This tube is the rear member of a rolling engine hoist's base and houses two sliding outriggers. Positions are measured from its mid-length.

- Two legs, 80 mm square tubes splayed outwards by 8°, are welded to its front face, centred 222 mm either side.
- An outrigger, a 65 mm square tube 440 mm long, slides in at each end and must move freely after powder coating. Pulled out, it reaches from 220 to 660 mm.
- An M14 screw from the front locks each outrigger at 345 mm. The screw's weld nut has a 17 mm collar.
- Pushed in, each outrigger stops when its caster plate, 98 mm from its outer end, meets the tube. The two must not touch inside.
- A caster at 610 mm pushes up with 5.3 kN. A 150% proof load may leave no set.
- Workshop use, with oil and damp; 2,000 a year.

The outriggers set the section. An 80 x 80 x 6 mm stock tube in S355, ordered with its inner weld seam scarfed, has a clear 68 mm bore, which leaves 1.5 mm a side around a 65 mm outrigger, enough for the coat. It is also as deep as the legs that are welded to it.

Strength asks for less: 5.3 kN x 388 mm / 38.1 cm³ = 54 MPa at the leg's centre line, against 237 MPa allowed.

The length is 760 mm. Pulled out, each outrigger still overlaps by 160 mm, about 2.5 times its depth. Pushed in, its inner end stops 38 mm short of the middle, so the two never meet.

The tube is sawn square. Two 17 mm holes, 35 mm from the ends, go through the front wall only and centre the weld nuts by their collars. It is powder coated after welding, with the nuts' threads plugged.

The part in FreeCAD (millimetres):

```python
"""Rear tube, along x from one end: its mid-length is at x = 380, and its front face is at -y."""

import FreeCAD as App
import Part
from FreeCAD import Vector

BASE_TUBE, BASE_WALL = 80, 6
CORNER = {3: 6, 4: 8, 5: 9, 6: 10}              # outer corner radius for each wall
BASE_HALF = BASE_TUBE / 2
REAR_LEN = 760
REAR_LOCK = 35                                  # lock screws, back from each mouth
WELD_NUT_HOLE = 17


def rounded_bar(side, radius):
    """Square bar along x, centred on the axis, with its long edges rounded."""
    bar = Part.makeBox(REAR_LEN, side, side, Vector(0, -side / 2, -side / 2))
    long_edges = [e for e in bar.Edges if abs(e.tangentAt(e.FirstParameter).x) > 0.99]
    return bar.makeFillet(radius, long_edges)


bore = rounded_bar(BASE_TUBE - 2 * BASE_WALL, CORNER[BASE_WALL] - BASE_WALL)

holes = [
    Part.makeCylinder(WELD_NUT_HOLE / 2, BASE_WALL + 2, Vector(x, -BASE_HALF, 0), Vector(0, 1, 0))
    for x in (REAR_LOCK, REAR_LEN - REAR_LOCK)
]

result = rounded_bar(BASE_TUBE, CORNER[BASE_WALL]).cut(bore)
for hole in holes:
    result = result.cut(hole)

Part.show(result)
```
